- 300 a year, one in each robotic hand; dry rooms.
- Job: closes a thumb bracket from below, holds the lower end of the rotation shaft, and covers the gap that opens behind the thumb's base hinge as it bends.
- Datum: rotation axis (z) at the drive's mid-height; x outward to the thumb, y across.
- Shaft end: 4 mm with flats 2.96 apart that face ±y, from z = -5.7 down to -7.7. It sits in retaining compound, which fills the play. It brings 53 N sideways and 0.45 N·m.
- Bracket block: underside at z = -5.7, from x = 6 to 14.3; M1.6 threads at x = 8.5, y = ±5.5.
- Side plates: inner faces at y = ±9.2, 1.9 mm thick, each located by a 1.5 × 5 mm pin at x = 11.8, z = -7.7.
- Base hinge: axis along y at x = 18.7, z = 5.5. From straight below it to 40° outward the turning link reaches 11.8 mm from that axis; farther round it reaches over 15 mm.
- The palm's edge lies at z = -15.1.

This piece slides up over the shaft end after the bracket's block is on. It is 7075-T6, because 0.45 N·m on flats only 2 mm long presses their edges with 187 MPa. It is milled from below and above. The upright inner corners beside the cheek and the guard are drawn sharp, but the cutter leaves a radius there; up to 1 mm touches nothing.

The cheek round the shaft is 2.1 mm thick. Outward of it the foot thickens to 4.5 mm, which gives depth for the screw heads and the pins. The heads sit in 3.4 mm counterbores and bear on 1 mm of metal. The pin holes are reamed to 1.49 mm, a press fit, 3.4 mm deep in each side face, so the side plates are located here and can't turn about their screws.

The guard is a curved tongue, 10 mm wide and 2.2 mm thick, centred on the base hinge. Its inner radius is 12.2 mm, which clears the 11.8 mm reach of the turning link. It runs from straight below the hinge 40° outward.

The part in build123d (millimetres):

```python
"""Thumb foot. The lower cheek of the rotation hinge, with the guard that curves up behind the base hinge.

Drawn in the hand's x and z, with y from the thumb's middle plane: the brief's datum lies at x = 29.5, y = 0, z = 37.5.
"""

import math
from build123d import *

THUMB_X = 29.5
THUMB_Z = 37.5
THUMB_BASE = (48.2, 43)  # x, z of the thumb's base axis
GAP_HALF = 5.7  # from the drive's mid-height to the cheek's inner face
SOCKET_FLATS = 3
DOWEL_PRESS = 0.01
LOBE_R = 5.6
LOBE_HALF = 7.8
CHEEK_FOOT = 4.6
SOCKET, SOCKET_RELIEF = (SOCKET_FLATS, 4.04, 0.8), 1.35  # takes a shaft end; its corners are run on to here, past the edges of the flats
HEAD_ROOM_D = 3.4
CLEAR_16 = 1.8
LOBE_BLEND = [(3.45, CHEEK_FOOT, 0.8), (4.5, 3.15), (0, 2)]
BRACKET_HALF, BRACKET_CHEEK = 9.2, 1.9
FORK_SEAT = THUMB_Z - GAP_HALF
FOOT_SOLE = 27.3
FORK_BLOCK = [(35.5, FORK_SEAT), (43.8, FORK_SEAT), (43.8, 37.6), (40.5, 41), (35.5, 41)]
FORK_WEB = 37.6
CHEEK_DOWEL = (41.3, 29.8)
DOWEL = (1.5, 5)
FOOT_SCREWS = [(38, -5.5), (38, 5.5)]
GUARD = (12.2, 14.4, 5, -50)  # curved guard behind the base hinge: radii, half width, end angle


def front(y):
    """Sketch plane across y; its axes are x and z, and it extrudes toward -y."""
    return Plane.XZ.offset(-y)


def level(z):
    return Plane.XY.offset(z)


def outline(corners):
    """A face through corners (a, b); a third number rounds that corner."""
    if sum(p[0] * q[1] - p[1] * q[0] for p, q in zip(corners, corners[1:] + corners[:1])) < 0:
        corners = corners[::-1]
    points, turns = [Vector(*c[:2]) for c in corners], []
    for k, (p, c) in enumerate(zip(points, corners)):
        if len(c) == 2:
            turns.append([p])
            continue
        a, b = (points[k - 1] - p).normalized(), (points[(k + 1) % len(points)] - p).normalized()
        half = math.acos(a.dot(b)) / 2
        run = c[2] / math.tan(half)
        turns.append([p + a * run, p + (a + b).normalized() * (c[2] / math.sin(half) - c[2]), p + b * run])
    edges = []
    for turn, following in zip(turns, turns[1:] + turns[:1]):
        if len(turn) == 3:
            edges.append(Edge.make_three_point_arc(*turn))
        edges.append(Edge.make_line(turn[-1], following[0]))
    return Face(Wire(edges))


def span(a0, a1, b0, b1, *radius):
    """A rectangle by its limits."""
    return outline([(a0, b0, *radius), (a1, b0, *radius), (a1, b1, *radius), (a0, b1, *radius)])


def rounds(plane, centres, d, depth, mode=Mode.ADD):
    """Round bosses that stand on a plane."""
    with BuildSketch(plane) as sketch:
        with Locations(*centres):
            Circle(d / 2)
    extrude(sketch.sketch, amount=depth, mode=mode)


def bores(plane, centres, d, depth):
    """Flat-bottomed or through holes from a plane."""
    rounds(plane, centres, d, depth, Mode.SUBTRACT)


def shaft_socket():
    """The hole for a shaft end with two flats."""
    flats, _, corner = SOCKET
    with BuildSketch() as sketch:
        RectangleRounded(*SOCKET)
        with GridLocations(flats - 2 * corner, 0, 2, 1):
            SlotCenterToCenter(2 * SOCKET_RELIEF, 2 * corner, rotation=90)
    return sketch.sketch


SHAFT_SOCKET = shaft_socket()


def fork_lobe(z, height):
    """A cheek on the rotation shaft, reaching out to the bracket."""
    with BuildSketch(level(z)) as lobe:
        with Locations((THUMB_X, 0)):
            add(outline([(0, -LOBE_R), (FORK_WEB - THUMB_X, -LOBE_R), (FORK_WEB - THUMB_X, LOBE_R), (CHEEK_FOOT, LOBE_R), *((z, y, *r) for y, z, *r in LOBE_BLEND)]))
            Circle(LOBE_R)
            add(SHAFT_SOCKET, rotation=90, mode=Mode.SUBTRACT)
    extrude(lobe.sketch, amount=height)


inner, outer, half, end = GUARD
with BuildPart() as foot:
    with BuildSketch(front(0)):
        add(span(FORK_BLOCK[0][0], FORK_BLOCK[1][0] + 1, FOOT_SOLE, FORK_SEAT))
    extrude(amount=BRACKET_HALF, both=True)
    with BuildSketch(front(0)):
        with Locations(THUMB_BASE):
            Circle(outer)
            Circle(inner, mode=Mode.SUBTRACT)
            add(outline([(0, 0), (0, -30), (30 * math.cos(math.radians(end)), 30 * math.sin(math.radians(end)))]), mode=Mode.INTERSECT)
            add(span(-5, 0, -outer, -inner))
    extrude(amount=half, both=True)
    fork_lobe(FORK_SEAT, GAP_HALF - LOBE_HALF)
    bores(level(FORK_SEAT), FOOT_SCREWS, CLEAR_16, -5)
    bores(level(FORK_SEAT - 1), FOOT_SCREWS, HEAD_ROOM_D, -5)
    for s in (1, -1):
        bores(front(s * BRACKET_HALF), [CHEEK_DOWEL], DOWEL[0] - DOWEL_PRESS, s * (DOWEL[1] - BRACKET_CHEEK + 0.3))

result = foot.part
```
